In the air tunnel of a 2300 W inverter, two alike heat sinks face each other with their flat outer faces 76 mm apart, and an 80 mm fan drives about 32 m³/h lengthwise between them; together they take an estimated 80 W from four transistors and a rectifier, and a thermostat trips at 80 °C. Measured from the middle of the flat face's lower edge, the devices' M3 screws sit 16.2 mm up, at 0 and 40 mm to either side, and the thermostat's 56 mm up, 12 mm to either side; the circuit board below has screw holes 128 mm apart and a steel deck rests on top, 72 mm up, with holes 84 mm apart, both rows 4.5 mm in from the flat face. The room is at most 35 °C, and 6,000 pieces are needed a year.

A constant section with fins along the air flow is what extrusion does cheaply, so I saw 140 mm lengths from a 6063-T6 profile. The length holds three devices in a row, with the board's screws outside them.

Eight fins, 27 mm long, taper from 2.7 to 1.6 mm. They give each sink about 0.06 m² (8 x 2 x 27 x 140 mm). If the pair sheds 25 W/m²K, 80 W warms it by about 26 K over the air on average; that is to be tested. The fin tips of the two sinks stay 4 mm apart, so little air slips past between them.

The base is 9 mm thick. It spreads the heat from the devices and leaves 2.5 mm of metal on either side of the M4 threads in its edges. The M3 holes fall between fins, so they can be drilled and tapped straight through. Every piece gets all the holes, though only one of the two carries the rectifier and thermostat: one part then serves both sides.

The part in build123d (millimetres):

```python
"""Heat sink."""

from build123d import *

DOWN = (Align.CENTER, Align.CENTER, Align.MAX)
SIDES = (-1, 1)
PITCH = {3: 0.5, 4: 0.7, 5: 0.8}  # ISO 261 coarse
SINK_L, SINK_H, SINK_BASE, SINK_FOOT_SCREWS, SINK_TOP_SCREWS, SINK_TAP_DEPTH = 140, 72, 9, 128, 84, 11
FINS, FIN_L, FIN_ROOT, FIN_TIP = 8, 27, 2.7, 1.6
DEVICE_Z = 16.2
DEVICE_PITCH = 40
STAT_Z = 56
STAT_SCREWS = 24


def seat(at, way, x=None):
    """A place whose z points along way."""
    return Plane(origin=at, x_dir=x, z_dir=way).location


SINK_FACE = Plane.XZ.location


def tapped(places, d, depth):
    """Blind threads, drilled three pitches deeper."""
    with Locations(*places):
        Cylinder(d / 2, depth, align=DOWN, mode=Mode.SUBTRACT)
        Cylinder((d - PITCH[d]) / 2, depth + 3 * PITCH[d], align=DOWN, mode=Mode.SUBTRACT)


def sink_section():
    """Corners of the extrusion, as y and z."""
    step, corners = (SINK_H - FIN_ROOT) / (FINS - 1), [(0, SINK_H), (0, 0)]
    for k in range(FINS):
        z = FIN_ROOT / 2 + k * step
        corners += [(SINK_BASE, z - FIN_ROOT / 2), (SINK_BASE + FIN_L, z - FIN_TIP / 2), (SINK_BASE + FIN_L, z + FIN_TIP / 2), (SINK_BASE, z + FIN_ROOT / 2)]
    return corners


SINK_FACE_TAPS = [SINK_FACE * Pos(*at) for at in [(k * DEVICE_PITCH, DEVICE_Z) for k in (-1, 0, 1)] + [(s * STAT_SCREWS / 2, STAT_Z) for s in SIDES]]  # M3, through the base between fins
SINK_EDGE_TAPS = [seat((s * apart / 2, SINK_BASE / 2, z), (0, 0, way)) for apart, z, way in ((SINK_FOOT_SCREWS, 0, -1), (SINK_TOP_SCREWS, SINK_H, 1)) for s in SIDES]  # M4

with BuildPart() as sink:
    with BuildSketch(Plane.YZ):
        Polygon(*sink_section(), align=None)
    extrude(amount=SINK_L / 2, both=True)
    with Locations(*SINK_FACE_TAPS):
        Cylinder(3 / 2, SINK_BASE, align=DOWN, mode=Mode.SUBTRACT)
    tapped(SINK_EDGE_TAPS, 4, SINK_TAP_DEPTH)

result = sink.part
```
